Design the belt pulley that turns a robot's tool shaft. It sits on the head of a spline nut. Heights count from the head's top face, on the shaft's axis.
- Head: 46 mm across, six M5 threads on 36, 12 deep. The 25 mm shaft slides through it.
- The nut's standing ring, 62 across, ends 9 below the face. Screw heads on its flange, out to 77 across, end 24 below.
- Another pulley turns 9 above the face.
- Belt: HTD 8M, 20 wide, centred 11 below the face. Flanges on both sides of the drive pulley guide it. The pulley needs 30 teeth and no play between tooth and groove. The well round it is 83 across.

Peak torque is 48 N m in both directions, at up to 1,000°/s. The arm works dry and indoors; we build 500 a year.

The belt lies lower than the face that carries the pulley, at the height of the standing ring. So the pulley is a cup turned upside down: 64 mm inside, 1 mm clear of the ring, with its web on the nut's head. A 46 mm bore, 7 mm deep, centres it.

Torque passes by friction under six M5 screws: 48 / (6 x 0.018 x 0.15) = 3 kN each. Their heads stand in a recess on a 2.6 mm web and end 1.4 mm under the next pulley. The lower end clears the flange screws by 1.5 mm.

Only 2.1 mm of metal is left between groove and cup, which speaks for 7075-T6. It is turned, and its grooves are milled right through from the cup's end, to the tooth's own shape so that no gap is left. The toothed face is 23 mm wide for the 20 mm belt.

The part in FreeCAD (millimetres):

```python
"""Nut pulley of J4, the axis that turns the tool shaft; z = 0 is the cup's open lower end, 22.5 below the head's top face."""

import math
import FreeCAD as App
import Part
from FreeCAD import Vector

CLEAR = {3: 3.4, 4: 4.5, 5: 5.5, 6: 6.6}
LEAD_IN = 0.5


def circle_of(d, count, start=0):
    """Places evenly spaced on a circle."""
    return [polar(d / 2, start + 360 * k / count) for k in range(count)]


def polar(r, angle):
    return r * math.cos(math.radians(angle)), r * math.sin(math.radians(angle))


NOSE_Z = 238
SPLINE_NUT = dict(length=63, body=62, ring=(20, 54), flange_d=78, flange=(28, 35), pcd=70, m=4, race=46, head_pcd=36)
J4_HUB_M = 5


def head_holes(nut):
    return circle_of(nut["head_pcd"], 6)


HTD_8M = dict(pitch=8, land=0.69, back=1.5, groove=(3.38, 2.46, 0.8), tooth=(3.38, 2.46, 0.76))  # zero-gap grooves, cut to the tooth itself: no weight takes up J4's play
GROOVE_FLARE = 7
J4_BELT = dict(HTD_8M, teeth=90, small=22, large=30, width=20, z=290)  # pulls 600 N at rated torque and 1260 at peak
PULLEY_WEB = 7
PULLEY_HUB_D = 60
PULLEY_HOLE = 26.4
PULLEY_SINK = 4.4
J4_FACE = 23
J4_CUP = 64
J4_CUP_DEPTH = 15.5
J4_RECESS = 48


def pitch_r(belt, pulley):
    return belt[pulley] * belt["pitch"] / (2 * math.pi)


def tip_r(belt, pulley):
    return pitch_r(belt, pulley) - belt["land"]


J4_TEETH_Z = J4_BELT["z"] - J4_FACE / 2


def drill(shape, z, places, d, depth):
    """Holes down from a face at z."""
    return shape.cut([Part.makeCylinder(d / 2, depth, Vector(x, y, z - depth)) for x, y in places])


def section(corners):
    """Half a section (r, z) of a round piece."""
    points = [Vector(r, 0, z) for r, z in corners]
    return Part.Face(Part.makePolygon(points + points[:1]))


def eased(corners):
    """Corners (r, z) of a turned profile; a third number is a chamfer there."""
    out = []
    for before, corner, after in zip(corners[-1:] + corners[:-1], corners, corners[1:] + corners[:1]):
        if len(corner) == 2:
            out.append(corner)
            continue
        for other in (before, after):
            share = corner[2] / math.dist(corner[:2], other[:2])
            out.append(tuple(a + (b - a) * share for a, b in zip(corner[:2], other[:2])))
    return out


def groove_side(belt, pulley):
    """Half the groove on +x: where it leaves the rim, both ends of its flank, and the centres of tip and bottom."""
    (depth, bottom, tip), r = belt["groove"], tip_r(belt, pulley)
    along, across = Vector(*polar(1, GROOVE_FLARE), 0), Vector(*polar(1, GROOVE_FLARE + 90), 0)
    middle = Vector(r - depth + bottom, 0, 0)
    aside = middle.dot(across) + bottom + tip
    corner = across * aside + along * math.sqrt((r - tip) ** 2 - aside ** 2)
    return corner * (r / (r - tip)), corner - across * tip, middle + across * bottom, corner, middle


def toothed_outline(belt, pulley):
    """The rim with all its grooves; one of them looks toward -x."""
    (depth, bottom, tip), r = belt["groove"], tip_r(belt, pulley)
    rim, mouth, foot, corner, _ = groove_side(belt, pulley)
    round_tip = corner + (rim + mouth - corner * 2).normalize() * tip

    def below(point):
        return Vector(point.x, -point.y, 0)

    step = 360 / belt[pulley]
    next_rim = App.Rotation(Vector(0, 0, 1), step).multVec(below(rim))
    tooth = [
        Part.Arc(below(rim), below(round_tip), below(mouth)).toShape(),
        Part.LineSegment(below(mouth), below(foot)).toShape(),
        Part.Arc(below(foot), Vector(r - depth, 0, 0), foot).toShape(),
        Part.LineSegment(foot, mouth).toShape(),
        Part.Arc(mouth, round_tip, rim).toShape(),
        Part.Arc(rim, Vector(*polar(r, step / 2), 0), next_rim).toShape(),
    ]
    edges = [edge.rotated(Vector(0, 0, 0), Vector(0, 0, 1), 180 + k * step) for k in range(belt[pulley]) for edge in tooth]
    return Part.Face(Part.Wire(edges))


J4_SEAT = NOSE_Z + SPLINE_NUT["length"] - J4_TEETH_Z
J4_RECESS_FLOOR = J4_SEAT + PULLEY_WEB - PULLEY_SINK
J4_BLANK_R = tip_r(J4_BELT, "large") + 1  # the toothed outline trims it to the rim
J4_NUT_PULLEY = eased([
    (J4_CUP / 2, 0, LEAD_IN), (J4_BLANK_R, 0), (J4_BLANK_R, J4_FACE), (PULLEY_HUB_D / 2, J4_FACE), (PULLEY_HUB_D / 2, J4_SEAT + PULLEY_WEB, LEAD_IN),
    (J4_RECESS / 2, J4_SEAT + PULLEY_WEB, LEAD_IN), (J4_RECESS / 2, J4_RECESS_FLOOR), (PULLEY_HOLE / 2, J4_RECESS_FLOOR, LEAD_IN),
    (PULLEY_HOLE / 2, J4_SEAT), (SPLINE_NUT["race"] / 2, J4_SEAT), (SPLINE_NUT["race"] / 2, J4_CUP_DEPTH, LEAD_IN), (J4_CUP / 2, J4_CUP_DEPTH)])

pulley = section(J4_NUT_PULLEY).revolve(Vector(0, 0, 0), Vector(0, 0, 1), 360)
teeth = toothed_outline(J4_BELT, "large").extrude(Vector(0, 0, J4_SEAT + PULLEY_WEB + 2))
pulley = pulley.common(teeth.translated(Vector(0, 0, -1)))
pulley = drill(pulley, J4_RECESS_FLOOR, head_holes(SPLINE_NUT), CLEAR[J4_HUB_M], PULLEY_WEB - PULLEY_SINK)

result = pulley.removeSplitter()
Part.show(result)
```
